This cover houses the status display on a rack server's left ear; 2,500 a year. Positions are left of the server's middle, up from its underside, and forward from the ear plate. Two 2.2 mm screws come through the plate at 228.5/22.5 and 231.5/67.5 mm. A circuit board's front face is 11.8 mm forward, with screws at 227/30.2 and 231.3/61.3. Its 14 x 25 mm display, centred at 231.3/46, ends 17.4 mm forward; two 2 mm lamps at 236.7/20.7 and 25.7 end at 20. A 1 mm window and name plate cover the front, flush at 20. Pull-off caps adjoin at heights 17.2 and 72.8. Each has a tongue 8 mm wide at 231, with a 0.8 mm barb 5 to 5.5 mm forward, and 1.35 mm ledges starting 6.4 mm either side, which must be held to this cover. Sideways there is room from 219.5 to 241.3.

Bosses, snaps and rails in one small cover call for a moulding. I use PC-ABS V0 with 1.5 mm walls, open at the back, and keep every feature in line with the pull so that the mould needs no slides.

The front face is 19 mm from the plate, so the 1 mm window and name plate finish flush at 20 mm. It has a 13 x 24 mm opening for the display and two 2.3 mm holes for the lamps. Two tall bosses reach back to the ear plate, and two short ones carry the board at 11.8 mm.

Each end wall has a slot, open to the rear, whose front edge 6 mm from the plate catches a cap's barb. Hooked rails stand on both sides of it. Their hooks reach 1.2 mm over the cap's ledges, so a cap can slide on and off but cannot move away from its barb.

The model, in CadQuery:

```python
"""Left ear shell.

x runs to the right from the server's middle, y to the rear and z up from its underside.
The ear plate's front face is y = -2.
"""

from math import radians, tan
import cadquery as cq

SIDES = (-1, 1)
DRAFT = 0.6  # mouldings
RACK_W = 482.6
EAR_T = 2
EAR_FRONT, EAR_INNER, EAR_SLOPE, EAR_WALL, GRIP = -22, 220.1, 1.5, 1.5, 0.4
EAR_OUTER = RACK_W / 2 - GRIP
SHELL_ZS = (17.3, 72.7)
FACE_T = 1
SHELL_BOSSES = ((228.5, 22.5), (231.5, 67.5))
CAP_TONGUE = (231, 8, -8)
CAP_RAILS, CAP_LEDGE = (5.1, 6.3, 7.6), 1.35  # hooked rails on the shell, from the tongue's middle
LAMPS, OLED_AT, OLED = ((-236.7, 25.7), (-236.7, 20.7)), (-231.3, 46), (14, 25, 5.6)
STATUS_Y = -12.2
STATUS_T = 1.6
STATUS_SCREWS = ((-227, 30.2), (-231.3, 61.3))


def span(middle, size):
    return middle - size / 2, middle + size / 2


def across(y):
    """Sketch plane at depth y, with x and z as its axes; its normal points to the front."""
    return cq.Workplane("XZ", origin=(0, y, 0))


def drafted(xs, zs, y_wide, y_narrow, draft=DRAFT):
    """A moulded block that tapers along y."""
    return (
        across(y_wide)
        .center(sum(xs) / 2, sum(zs) / 2)
        .rect(abs(xs[1] - xs[0]), abs(zs[1] - zs[0]))
        .extrude(y_wide - y_narrow, taper=draft)
    )


def ear_skin(zs, front, inset=0):
    """The ear's outside between two heights, or with an inset its hollow."""
    sections = []
    for y in (-EAR_T, front):
        lean, slope = (-EAR_T - y) * tan(radians(DRAFT)), EAR_SLOPE * (y + EAR_T) / (EAR_FRONT + EAR_T)
        x0, x1 = -(EAR_OUTER - lean - inset), -(EAR_INNER + slope + inset)
        z0, z1 = zs[0] + lean, zs[1] - lean
        corners = [(x0, y, z0), (x1, y, z0), (x1, y, z1), (x0, y, z1)]
        sections.append(cq.Wire.makePolygon([cq.Vector(*p) for p in corners], close=True))
    return cq.Workplane(obj=cq.Solid.makeLoft(sections, True))


def boss(x, z, y0, y1, d=4.6):
    """A screw boss that stands on a wall at y0, cored for a 2.2 tapping screw."""
    h = y1 - y0
    return (
        cq.Workplane("XY", origin=(x, y0, z))
        .polyline([(0, 0), (d / 2 + 0.2, 0), (d / 2, h), (0.92, h), (0.92 - h * tan(radians(DRAFT)), 0.1), (0, 0.1)])
        .close()
        .revolve(360, (0, 0, 0), (0, 1, 0))
    )


face = EAR_FRONT + FACE_T  # the left shell is sunk for its window and name plate
floor = face + EAR_WALL

shell = ear_skin(SHELL_ZS, face).cut(
    ear_skin((SHELL_ZS[0] + EAR_WALL, SHELL_ZS[1] - EAR_WALL), floor, EAR_WALL)
)

# seats for the caps' barbs
tongue_x, tongue_w, catch = CAP_TONGUE
for z in SHELL_ZS:
    shell = shell.cut(
        drafted(span(-tongue_x, tongue_w + 1.2), span(z, 2 * EAR_WALL + 1.6), -EAR_T, catch, draft=3)
    )

# rails that keep the caps down on their barbs
for up in SIDES:
    seam = SHELL_ZS[1] + 0.1 if up > 0 else SHELL_ZS[0] - 0.1
    for k in SIDES:
        near, stem, hook = [-tongue_x + k * x for x in CAP_RAILS]
        for xs, low in (((near, stem), -0.8), ((near, hook), CAP_LEDGE)):
            zs = (seam + up * low, seam + up * (CAP_LEDGE + 1.3))
            shell = shell.union(drafted(xs, zs, -EAR_T, EAR_FRONT + 3))

for x, z in SHELL_BOSSES:
    shell = shell.union(boss(-x, z, floor, -EAR_T))
for x, z in STATUS_SCREWS:
    shell = shell.union(boss(x, z, floor, STATUS_Y - STATUS_T, 4.2))

window = across(floor).center(*OLED_AT).rect(OLED[0] - 1, OLED[1] - 1).extrude(EAR_WALL)
lamps = across(floor).pushPoints(LAMPS).circle(2.3 / 2).extrude(4)
shell = shell.cut(window).cut(lamps)

result = shell
```
